The main brush of a sweeping machine turns on a square shaft. At its free end the bearing must come away with its carrier plate, so that the brush can be changed from the side. This hub joins shaft and bearing. Distances run outward from the end face of the 16 mm square.

- Shaft pilot: 9.95 mm diameter, 19 mm long.
- Bearing 6202: bore 15 mm, from 8 to 19 mm. The hub must stay in it when the plate is pulled off.
- The bearing's housing is 42 mm across and starts at 8 mm.
- 750 rpm, with up to 60 N radially.
- String and strapping tape wind themselves onto the brush.
- 200 a year.

The two fits do opposite jobs. The journal is 15.01 mm, a light press in the bearing, so the hub stays there. The bore is 10 mm, 0.05 mm over the pilot, so it slides off by hand. A 1 mm cone at the mouth, opening to 12 mm, helps it find the pilot again.

Any offset between journal and bore would shake the brush at 750 rpm. Both are therefore turned in one chucking, from C45 bar. The wall between them is 2.5 mm, ample for 60 N.

A shoulder ends at 8 mm, where the bearing's inner ring seats. At the brush's end stands a flange, 44 mm across and 2 mm thick. It is wider than the 42 mm housing, but alone it doesn't keep string from the bearing: the brush's core is 70 mm across, and behind the flange a plain 21 mm shoulder would leave a 6 mm gap open, where string that slips off the core could wind itself up against the bearing. So the shoulder is 40 mm across from 2 to 7 mm, which leaves a gap of only 1 mm to the housing; its last 1 mm is 21 mm across, to touch nothing but the inner ring. Thread thinner than the gap can still get in, so look there whenever the brush is changed.

The part in build123d (millimetres):

```python
"""Idler hub. Stays in its bearing, and plugs onto the shaft's pilot."""

from build123d import *

ROLLER_L = 500
ROLLER_BEARING = (15, 35, 11)
ROLLER_PILOT = 10
JOURNAL_END = (-282, 269)


def outline(plane, points, radius=0):
    with BuildSketch(plane) as s:
        Polygon(*points, align=None)
        if radius:
            fillet(s.vertices(), radius)
    return s.sketch


def turned(*points, mode=Mode.ADD):
    """Revolves the section of (diameter, z) points about z."""
    revolve(outline(Plane.XZ, [(d / 2, z) for d, z in points]), Axis.Z, mode=mode)


d, end = ROLLER_BEARING[0] + 0.01, JOURNAL_END[1] - ROLLER_L / 2
shoulder = end - ROLLER_BEARING[2]
with BuildPart() as p:
    # The wide part of the shoulder stops 1 short of the bearing's housing, to keep string out
    turned((ROLLER_PILOT + 2, 0), (44, 0), (44, 2), (40, 2), (40, shoulder - 1), (21, shoulder - 1), (21, shoulder), (d, shoulder), (d, end - 0.5), (d - 1, end), (ROLLER_PILOT, end), (ROLLER_PILOT, 1))

result = p.part
```
